Please design the cover that closes an 80 mm robot joint's electronics and cools their power switches. Depths run rearward from the joint with the housing; x and y are from the axis, seen from the motor, connectors toward +y.

- Housing: a 69.9 mm ring stands 1 mm into the cover. Six M2.5x10 screws on a 74 mm circle, 56° apart, centred on -y; 5.1 mm of each goes into the housing.
- Board: 67 mm across, rear face at 0.2. Its parts need room to 6.0.
- Six capacitors need 8 mm circles to 6.6, at (-22, -3), (-12, -3), (-26.3, 5.6), (23, -3), (-12.6, 5.6), (-18.4, 14.8).
- Headers: x -17.4 to 18.9, from y 26 outward, backs at 7.2, not standing proud.
- Switches: 42 x 8 mm at y -11.3, through board and a 1.5 mm squeezed pad.
- Status light: 4 mm pipe at (28, -8).

Dry room, 40 °C; 2,000 a year.

The cover has to conduct heat and locate on a round ring, so it is turned from a 6061-T6 slug and milled from both sides.

It is 7.5 mm deep, which puts its rear face 0.3 mm behind the headers. Milling leaves a 1.5 mm floor under the board's parts and 0.9 mm under the six capacitors only, so most of the floor stays stiff. Under the switches' pad the metal is left standing as a 42 x 8 mm land, 1.7 mm below the joint. With the board's face at 0.2 mm that gives the pad its 1.5 mm.

The screws sit in slots open to the rim, 5.2 mm wide for 4.5 mm heads and 2.6 mm deep for heads 2.5 mm high, so nothing stands proud. The connector opening is 38.5 mm wide, starts 1.5 mm inward of the headers and runs out through the rim.

CAD program (CadQuery, mm):

```python
"""Rear cover. Heights run forward from its rear face at z = 0; the joint with the housing, where the brief's depths start, is at z = 7.5."""

import cadquery as cq

BODY_D = 80
EDGE = 0.3  # broken edges and small lead-ins
SCREWS = {2: (3.8, 1.5, 0.4, 2.4), 2.5: (4.5, 2, 0.45, 2.9), 3: (5.5, 2.5, 0.5, 3.4), 4: (7, 3, 0.7, 4.5)}
COVER_SCREW = (2.5, 10)
COVER_H, COVER_CHAMFER = 7.5, 0.8
COVER_FLOOR, COVER_ROOM_D, COVER_RECESS = 1.5, 66, 1.7
BULK_CAPS = [(-22, -3), (-12, -3), (-26.3, 5.6), (23, -3), (-12.6, 5.6), (-18.4, 14.8)]  # the board's tall capacitors
CAP_POCKET_D, CAP_POCKET_FLOOR = 8, 0.9  # the room for them
COVER_PCD, COVER_SCREW_PITCH = 74, 56
COVER_SCREW_ANGLES = [270 + (k - 2.5) * COVER_SCREW_PITCH for k in range(6)]  # the wide gap lies across the connectors
COVER_SLOT_W, COVER_SLOT_DEPTH = 5.2, 2.6
CUTOUT_W, CUTOUT_Y, CUTOUT_R = 38.5, 24.5, 2.5
LIGHT_AT, LIGHT_D = (28, -8), 4
PAD_W = 42
PAD_D = 8
PAD_R = 2
PAD_Y = -11.3
REAR_PILOT_D = 70


def at_screws(radius):
    """A workplane with a point at each screw's angle, turned to face outward."""
    return cq.Workplane("XY").polarArray(
        radius, COVER_SCREW_ANGLES[0], COVER_SCREW_PITCH, len(COVER_SCREW_ANGLES), fill=False
    )


def open_slots(width):
    """Radial slots with their round end at the screws, that run outward."""
    return at_screws(COVER_PCD / 2 + width).slot2D(3 * width, width)


def cutout(grow=0):
    opening = (
        cq.Sketch()
        .rect(CUTOUT_W + 2 * grow, BODY_D / 2 + 2 * grow)
        .vertices()
        .fillet(CUTOUT_R + grow)
    )
    return cq.Workplane("XY", origin=(0, CUTOUT_Y + BODY_D / 4, 0)).placeSketch(opening)


cover = (
    cq.Workplane("XY")
    .circle(BODY_D / 2)
    .extrude(COVER_H)
    .faces(">Z")
    .workplane()
    .circle(REAR_PILOT_D / 2)
    .cutBlind(-COVER_RECESS)
    .faces("<Z")
    .edges()
    .chamfer(COVER_CHAMFER)
    .faces(">Z")
    .edges()
    .chamfer(EDGE)
)

# room for the board's parts, round the land for the thermal pad
pad = (
    cq.Workplane("XY", origin=(0, PAD_Y, COVER_FLOOR))
    .rect(PAD_W, PAD_D)
    .extrude(COVER_H)
    .edges("|Z")
    .fillet(PAD_R)
)
room = cq.Workplane("XY", origin=(0, 0, COVER_FLOOR)).circle(COVER_ROOM_D / 2).extrude(COVER_H).cut(pad)
cap_pockets = (
    cq.Workplane("XY", origin=(0, 0, CAP_POCKET_FLOOR))
    .pushPoints(BULK_CAPS)
    .circle(CAP_POCKET_D / 2)
    .extrude(COVER_FLOOR)
)

cover = (
    cover.cut(room)
    .cut(cap_pockets)
    .cut(cutout().extrude(COVER_H))
    .cut(cutout(EDGE).extrude(EDGE, taper=45))
    .cut(open_slots(COVER_SLOT_W).extrude(COVER_SLOT_DEPTH))
    .cut(open_slots(COVER_SLOT_W + 2 * EDGE).extrude(EDGE, taper=45))
    .cut(at_screws(COVER_PCD / 2).circle(SCREWS[COVER_SCREW[0]][3] / 2).extrude(COVER_H))
    .cut(cq.Workplane("XY").pushPoints([LIGHT_AT]).circle(LIGHT_D / 2).extrude(COVER_H))
)

result = cover
```
